An air cylinder slows down when a plunger on its piston enters a lip seal and traps the air behind it. Please design that plunger.

Take the piston's face as datum. The plunger sits on a metal core 17.9 mm in diameter for 26 mm, which then steps up to 19.95 mm. The piston and this step trap it, but the clamping force must not pass through it. It is slid on from the piston end. At the end of the stroke the seal's lip, 24 mm free and made for a 25 mm plunger, is 7.3 mm from the datum. The cap's 27 mm pocket ends at 31 mm. Damping must act over at least the last 19 mm, and must not begin with a jolt. No air may slip through between plunger and core, where a 17.5 x 1.5 O-ring is available. It enters at 1 m/s, up to 12 bar, greased. 40,000 a year.

It slides against a polyurethane lip, so I mould it in acetal, which runs well on little grease. It is 30 mm long and ends 1 mm short of the pocket's floor. The lip closes on it about 21 mm before the end.

The outside tapers from 25 mm at the foot to 24.5 mm, then to 23 mm over the last 2 mm. The nose enters the 24 mm lip without catching it. The long taper also serves as draft. The mould parts at the foot, clear of the sliding face.

The 18 mm bore ends at a step 25.8 mm from the datum, where the core has its own at 26 mm. The 0.2 mm of play keeps clamping force out of the plastic. Beyond it, a thin collar passes over the 19.95 mm part.

At the foot, a 20.3 mm recess holds the O-ring on the core in a 1.2 mm gap, a squeeze of 20 %.

CAD program (OpenSCAD, mm):

```openscad
// Cushion boss.

$fn = 96;

// the lip shuts 21 mm before each end
CUSHION_D = 25;
CUSHION_L = 30;
CUSHION_BORE = 18;
CUSHION_NOSE_D = 23;
CUSHION_NOSE_L = 2;
BOSS_RING_SEAT_D = 20.3;
BOSS_RING_SEAT_L = 2.4;
COLLAR_L = 4;
CUSHION_PLAY = 0.2;
SLEEVE_L = CUSHION_L - COLLAR_L;
ROD_D = 19.95;

// half section of the boss, as [diameter, z]
CUSHION_BOSS = [
    [CUSHION_BORE + 0.4, BOSS_RING_SEAT_L],
    [BOSS_RING_SEAT_D, BOSS_RING_SEAT_L],
    [BOSS_RING_SEAT_D, 0.6],
    [BOSS_RING_SEAT_D + 0.7, 0],
    [CUSHION_D, 0],
    [CUSHION_D - 0.5, CUSHION_L - CUSHION_NOSE_L],
    [CUSHION_NOSE_D, CUSHION_L],
    [ROD_D + 0.3, CUSHION_L],
    [ROD_D + 0.2, SLEEVE_L - CUSHION_PLAY],
    [CUSHION_BORE, SLEEVE_L - CUSHION_PLAY]
];

module boss() {
    rotate_extrude()
        polygon([for (p = CUSHION_BOSS) [p[0] / 2, p[1]]]);
}

boss();
```
